Dirt enters a pool robot's filter canister from below. This part is the inlet. It must keep settled dirt from running back when the canister is lifted out, and it carries a sprung flap that closes it.

Datum: underside of the canister's floor, at the centre of its opening; x across, y to the rear.

- The floor is polypropylene, 2.2 mm thick. Its opening is 144.4 × 26.4 mm, with 5 mm corners. The joint is permanent and must be tight.
- The robot's inlet channel ends 4 mm below, with an opening of 145.6 × 27.6 mm. The part must find its way in as the canister drops. A sponge seal, 6 mm thick when free, is stretched round the part under the floor; the canister squeezes it to 4 mm on the channel.
- The flap turns about x at y +17.5, z +45, on two 3 mm pins. Shut, its underside is at z +43. Its knuckles lie 60.5 to 63.5 mm each side of the middle, and on one side a spring lies at 49.5 to 58.
- Flow: 13.5 m³/h with leaves and grit.

The throat stands 41 mm above the canister's floor, so dirt has to pile up that far before it reaches the flap. Its top rim is the flap's seat.

Walls of 2 mm leave about 139 × 21 mm free at the narrow end. At 3.75 l/s the water passes at 1.3 m/s.

It is made of polypropylene like the canister, so the two can be welded. A flange 2 mm thick and 10 mm wide lies on the floor for that. Below, the throat reaches 8 mm under the floor, 4 mm of it inside the inlet channel, and the last 1.5 mm tapers to find the opening. The 6.5 mm above the taper hold the seal.

Two lugs on each side carry a pin at both ends, outside the flap's knuckle and the spring. They run down to the flange as ribs along the rear wall, so they don't bend when the flap slams. The mould parts under the flange, and slides form the pin holes.

The model, in CadQuery:

```python
"""Canister throat. The canister's inlet stands above the dirt and carries the flap.

The origin is the robot's: the datum, under the canister's floor, lies at x = 0, y = -55, z = 42"""

import math
import cadquery as cq

WALL = 3
DRAFT = 1  # degrees, on the outside below the flange
FINE_DRAFT = 0.55  # degrees, on the walls above the floor, the lugs and the bore
FAR = 260  # a cut of this length passes through everything
SIDES = (-1, 1)  # right and left
PIN_D = 3
INLET_Y = -55
INLET_TOP = 38
THROAT = (72, 13)
CAN_Z = 42
CAN_WALL = 2.2
THROAT_TOP = 85
FLAP_Y = -37.5
FLAP_Z = 87


def tan(degrees):
    return math.tan(math.radians(degrees))


def top_view(plan, grow=0, z=0):
    """The rectangle (centre, half sizes, corner radius) at height z, grown all round."""
    (x, y), (half_x, half_y), radius = plan
    sketch = cq.Sketch().rect(2 * (half_x + grow), 2 * (half_y + grow))
    if radius:
        sketch = sketch.vertices().fillet(radius + grow).reset()
    return sketch.moved(cq.Location((x, y, z)))


def drafted(plan, start, end, draft=DRAFT, grow=0):
    """The two sections of a wall that has its size at start and narrows toward end."""
    return [top_view(plan, grow, start), top_view(plan, grow - abs(end - start) * tan(draft), end)]


def loft(*sections):
    return cq.Workplane("XY").placeSketch(*sections).loft(ruled=True)


FLAP_LUGS = (45.5, 65.5)

plan, floor = ((0, INLET_Y), THROAT, 5), CAN_Z + CAN_WALL
rear = INLET_Y + THROAT[1]
lug = [
    (rear - 1.5, floor + 1),
    (FLAP_Y + 4.8, floor + 1),
    (FLAP_Y + 4, FLAP_Z + 4),
    (rear + 0.5, FLAP_Z + 4),
    (rear + 0.4, THROAT_TOP - 1),
    (rear - 1.5, THROAT_TOP - 1),
]

throat = (
    loft(*drafted(plan, floor, INLET_TOP - 2.5), top_view(plan, -1, INLET_TOP - 4))
    .union(loft(*drafted(plan, floor, floor + 2, 3, 10)))
    .union(loft(*drafted(plan, floor, THROAT_TOP, FINE_DRAFT)))
)

for x in (side * at for side in SIDES for at in FLAP_LUGS):
    throat = throat.union(
        cq.Workplane("YZ", origin=(x, 0, 0))
        .polyline(lug)
        .close()
        .extrude(WALL, both=True)
        .edges("|X and >Z")
        .fillet(3.5)
        .intersect(loft(*drafted(((x, 0), (1.6, FAR), 0), floor, FLAP_Z + 5, FINE_DRAFT)))
    )

throat = throat.cut(loft(*drafted(plan, INLET_TOP - 4, THROAT_TOP, FINE_DRAFT, -2)))
throat = throat.cut(
    cq.Workplane("YZ", origin=(0, FLAP_Y, FLAP_Z))
    .circle(PIN_D / 2)
    .extrude(FLAP_LUGS[1] + 3, both=True)
)

result = throat
```
